Design the moving half of a face-tooth lock that holds a reel spring's 3.8 N m. Heights are from the root plane of the fixed half.

The fixed half has twelve saw teeth, 1.2 high, between radii 9.5 and 12.5. Seen from above, the spring turns the shaft anticlockwise, and the teeth hold it with steep flanks that look clockwise, drafted by 3°. Their ramps run from 0.6 behind the flank at the tip to 4.2 behind it at the root. Round the teeth the housing rises to 0.9, out to radius 16.5. Your wheel sits on the teeth and lifts 1.8 to release. Inside it a driver turns with the shaft: two arms, 35 over the tips and 5 wide, on a 15.5 hub, at heights 1.5 to 4.7. It must stay engaged when lifted.

The plastic knob bears on top at 6.7. It has two pegs, 3.9 across and 3 long, and takes two pan-head screws 2.2 x 9.5 from below (heads 4.2 x 1.8), all on radius 15.7 at 45° to the arms. A coil spring, 16.6 outside and 13.8 inside, presses on top with 47 to 54 N. A nose of 11.4 passes through the middle. The knob's collar allows a radius of 19.8. 20,000 a year.

All the features face along the axis, which suits pressing, sintering and hardening; hard steel is needed for teeth that click past each other under load.

The wheel is 39 mm across and 5.5 mm thick. A pocket with 0.2 mm of play takes the driver and leaves a 1.6 mm web on top for the coil spring. Lifted by 1.8 mm, the pocket still covers 1.7 mm of the driver's arms.

The teeth are 1.2 mm high, with a gentle ramp for winding and a steep flank, drafted by 3°, for holding. The pocket cuts away the steep flanks of two teeth and leaves two more thin, so I count on eight. Spread over eight, 3.8 N m at radius 11 is about 43 N each.

Two 4.1 mm holes take the knob's pegs, which carry the torque. Two 2.6 mm holes take the screws, with sinks 1.9 mm deep that keep the heads below the face.

CAD program (build123d, mm):

```python
"""Lock wheel. It lies teeth down under the knob, with the driver in its pocket and the lock spring on its web.
It is drawn teeth up: z = 0 is its top face, which lies at height 6.7 in use, and z runs down from there."""

from math import radians, tan
from build123d import *

BASE = (Align.CENTER, Align.CENTER, Align.MIN)
PLAY = 0.2
CLEAR_D = 2.6
SINK_D = 4.5
TEETH, TOOTH_H, TOOTH_BASE, TOOTH_LAND, TOOTH_RAKE, TOOTH_START = 12, 1.2, 4.2, 0.6, 3, 12
TEETH_R = 9.5
TEETH_OUT_R = 12.5
WHEEL_R = 19.5
WHEEL_T = 5.5
WHEEL_WEB = 1.6
DRIVER_L = 35
DRIVER_W = 5
DRIVER_HUB = 15.5
STUD_R = 15.7
PEG_D = 4
WHEEL_SINK = 1.9
NOSE_D = 11.4


def section(*corners, plane=Plane.XZ):
    """A closed outline through (u, v) corners; a third number rounds that corner."""
    with BuildSketch(plane) as outline:
        Polygon(*[c[:2] for c in corners], align=None)
        for u, v, r in (c for c in corners if len(c) == 3):
            fillet(outline.vertices().sort_by_distance((u, v))[0], r)
    return outline.sketch


def driver_outline(play, z):
    """A hub with two arms."""
    with BuildSketch(Plane.XY.offset(z)) as outline:
        Circle(DRIVER_HUB / 2 + play)
        Rectangle(DRIVER_L + 2 * play, DRIVER_W + 2 * play)
        fillet(outline.vertices(), 0.6)
    return outline.sketch


def saw_teeth(z, start):
    """A ring of face teeth whose steep flanks look clockwise."""
    lean = TOOTH_H / 2 * tan(radians(TOOTH_RAKE))
    with BuildPart() as teeth:
        flank = section((-lean, z), (TOOTH_BASE, z), (TOOTH_LAND, z + TOOTH_H), (lean, z + TOOTH_H), plane=Plane.YZ.offset(TEETH_R))
        tooth = extrude(flank, TEETH_OUT_R - TEETH_R, mode=Mode.PRIVATE)
        with PolarLocations(0, TEETH, start):
            add(tooth)
        Cylinder(TEETH_OUT_R, z + TOOTH_H, align=BASE, mode=Mode.INTERSECT)
    return teeth.part


with BuildPart() as wheel:
    Cylinder(WHEEL_R, WHEEL_T, align=BASE)
    add(saw_teeth(WHEEL_T, TOOTH_START))
    extrude(driver_outline(PLAY, WHEEL_WEB), WHEEL_T, mode=Mode.SUBTRACT)
    Hole(NOSE_D / 2 + PLAY)
    with PolarLocations(STUD_R, 2, -45):
        Hole(PEG_D / 2 + 0.05)
    with PolarLocations(STUD_R, 2, 45), Locations((0, 0, WHEEL_T - WHEEL_SINK)):
        Hole(CLEAR_D / 2)
        Cylinder(SINK_D / 2, WHEEL_SINK, align=BASE, mode=Mode.SUBTRACT)

result = wheel.part
```
